A robot vacuum cleaner charges by standing on sprung dock contacts, and this part is the metal face that one contact touches. Take the middle of the pad on the underside of the plastic floor as origin, x to the tail and z up. The floor is 2.6 mm thick and has two slots, 1.6 mm wide, centred at x = 8 mm (y −2.2 to 2.2) and x = −8 mm (y −2.2 to 6.1). The contact may land 5 mm off the middle in any direction, and carries 0.6 A at 19 V. Inside, the lead ends in a push-on terminal for a 2.8 x 0.5 mm tab, which grips 6.4 mm and stands at x = −8.25, y = 4.5 mm. The face rubs on the dock daily and meets damp floors. We need 200,000 a year.

Two hundred thousand small conductive pieces a year call for a progressive die. The strip is 0.5 mm brass, because that is the terminal's own tab thickness, so face, fixings and tab come from one piece with no joint. Nickel protects the face from damp and wear.

The face is 15 mm wide and lies flat on the floor's underside. A contact 5 mm off the middle still has 2 mm of flat metal beyond it.

Two tabs, 4 mm wide, pass up through the slots and are folded inward over the floor, so the pad is held without screws or glue. A separate blade, 2.8 mm wide, stands upright through the longer slot to 10.6 mm. The terminal's lower end then stays 1.6 mm above the floor. The blade's tip is chamfered so that the terminal slides on. At 0.6 A through 1.4 mm² it stays cool.

The model, in CadQuery:

```python
"""Charging pad."""

import math
import cadquery as cq

GROUND_GAP, FLOOR_Z = 10, 12.6
PAD_W = 15
PAD_T = 0.5
PAD_TAB = 4
PAD_FOLD = 3
PAD_BLADE = (2.8, 10.6)
PAD_BLADE_Y = 4.5


def profile(points, plane):
    """A closed sketch through points; three numbers in a row are an arc to that point, with its radius."""
    section = plane.moveTo(*points[0])
    for p in points[1:]:
        if len(p) == 3:
            section = section.radiusArc(p[:2], p[2])
        else:
            section = section.lineTo(*p)
    return section.close()


def across(points, y0, y1):
    """A profile of (x, z), extruded from y0 to y1."""
    return profile(points, cq.Workplane("XZ", origin=(0, y0, 0))).extrude(y0 - y1)


folded = True

t, half, high = PAD_T, PAD_W / 2, FLOOR_Z - GROUND_GAP
bend = [(half, -t), (half + 2 * t, t, -2 * t)]
if folded:
    end = half - PAD_FOLD
    tab = [*bend, (half + 2 * t, high - t), (half, high + t, -2 * t), (end, high + t), (end, high), (half, high), (half + t, high - t, t)]
else:
    end = high - t + 1.5 * t * math.pi / 2 + PAD_FOLD
    tab = [*bend, (half + 2 * t, end), (half + t, end)]
side = across([(half - 1, 0), (half - 1, -t), *tab, (half + t, t), (half, 0, t)], -PAD_TAB / 2, PAD_TAB / 2)

wide, tall = PAD_BLADE
blade = [(half - 1, 0), (half - 1, -t), *bend, (half + 2 * t, tall), (half + t, tall), (half + t, t), (half, 0, t)]

pad = (
    cq.Workplane("XY", origin=(0, 0, -t))
    .box(PAD_W - 1, PAD_W, t, centered=(True, True, False))
    .edges("|Z")
    .fillet(1.5)
    .union(side)
    .union(side.rotate((0, 0, 0), (0, 0, 1), 180))
    .union(across(blade, -PAD_BLADE_Y - wide / 2, -PAD_BLADE_Y + wide / 2).rotate((0, 0, 0), (0, 0, 1), 180))
    .faces(">Z")
    .edges("|X")
    .chamfer(t)
)

result = pad
```
